- Grips a transformer core's yokes: one pair of beams at the top, and one upside down at the bottom. One piece must serve all four places.
- Datum: middle of the core's length; the yoke edge next to the coils; the beam's face toward the yoke.
- The yoke reaches 450 mm each way. A 2 mm pressboard pad lies between it and the beam's face. M16 bolts at ±485 mm, 60 mm from the edge, pull each pair together. At the top they also pass the hangers.
- M12 tie rods at ±180 mm, 30 mm out, draw upper and lower beams together and press the coils' end rings.
- 120 mm from the edge, also 30 mm out: M6 screws at ±300 mm for a lead support (top), and 22 mm locating pins at ±420 mm (bottom).
- Core and coils weigh about 1,050 kg and hang from the two upper beams.
- Under hot oil; the tank ends at ±585 mm.
- 800 a year.

The beam needs an upright face against the yoke and two level ledges, one for the tie rods and one for the lead support and pins. A rolled channel has all three, so I saw 120 x 55 x 6 mm S235 channel to 1,040 mm, drill it and paint it.

The 17.5 mm holes for the M16 bolts lie beyond the yoke's ends. The core therefore needs no bolt holes, which would narrow the path of its flux.

The ledge next to the coils bears on their end rings and has 13.5 mm holes for the tie rods. The other has M6 threads and 24 mm holes, which drop over the 22 mm pins with 1 mm to spare all round. Every beam gets every hole, so one piece fits all four places.

At worst, half the weight hangs on each upper beam's two tie rods, 305 mm inside the bolts: 2,600 N x 305/42,000 mm³ = 19 MPa in the beam as a whole. The ledge is the weaker spot. Each rod pulls on it 24 mm out from the upright wall, and the 26 mm nut spreads that over some 74 mm of its length: 2,600 N x 24/(74 x 6²/6 mm³) = 141 MPa, against a yield of 235 MPa. Rods tightened harder than that, to press the coils, stress it more, and the brief gives no figure for their pull.

The model, in CadQuery:

```python
"""Yoke clamp."""

import cadquery as cq


def row(count, pitch, middle=0):
    return [middle + (k - (count - 1) / 2) * pitch for k in range(count)]


def grid(us, vs):
    return [(u, v) for u in us for v in vs]


CLEAR = {4: 4.5, 4.8: 5.5, 5: 5.5, 5.5: 6.5, 6: 6.6, 8: 9, 10: 11, 12: 13.5, 16: 17.5}
BASE = 120
BASE_FLANGE, BASE_WALL = 55, 6
PACKETS = [(180, 60), (160, 102), (130, 138), (90, 166)]  # the core's steps: width and stack of each
LIMB_PITCH = 360
CORE_FACE = PACKETS[-1][1] / 2
YOKE_BOLT_Y = 485
TIE_ROD_X = 115
CLAMP_PAD = 2
CLAMP_X = CORE_FACE + CLAMP_PAD
CLEAT_BOLTS = row(2, 600)
LOCATOR_Y = 420
LOCATOR_HOLE = 24


def channel(wide, high, wall):
    """Rolled channel: its back on u = 0, from v = 0 up."""
    return [(0, 0), (wide, 0), (wide, wall), (wall, wall), (wall, high - wall), (wide, high - wall), (wide, high), (0, high)]


back = cq.Workplane("YZ")
bottom_flange = cq.Workplane("XY")
top_flange = cq.Workplane("XY", origin=(0, 0, BASE - BASE_WALL))

result = (
    cq.Workplane("XZ")
    .polyline(channel(BASE_FLANGE, BASE, BASE_WALL))
    .close()
    .extrude(YOKE_BOLT_Y + 35, both=True)
    .copyWorkplane(back)
    .pushPoints(grid(row(2, 2 * YOKE_BOLT_Y), [BASE / 2]))
    .circle(CLEAR[16] / 2)
    .cutBlind(BASE_WALL)
    .copyWorkplane(bottom_flange)
    .pushPoints(grid([TIE_ROD_X - CLAMP_X], row(2, LIMB_PITCH)))
    .circle(CLEAR[12] / 2)
    .cutBlind(BASE_WALL)
    .copyWorkplane(top_flange)
    .pushPoints(grid([TIE_ROD_X - CLAMP_X], CLEAT_BOLTS))
    .circle(6 / 2)
    .cutBlind(BASE_WALL)
    .copyWorkplane(top_flange)
    .pushPoints(grid([TIE_ROD_X - CLAMP_X], row(2, 2 * LOCATOR_Y)))
    .circle(LOCATOR_HOLE / 2)
    .cutBlind(BASE_WALL)
)
```
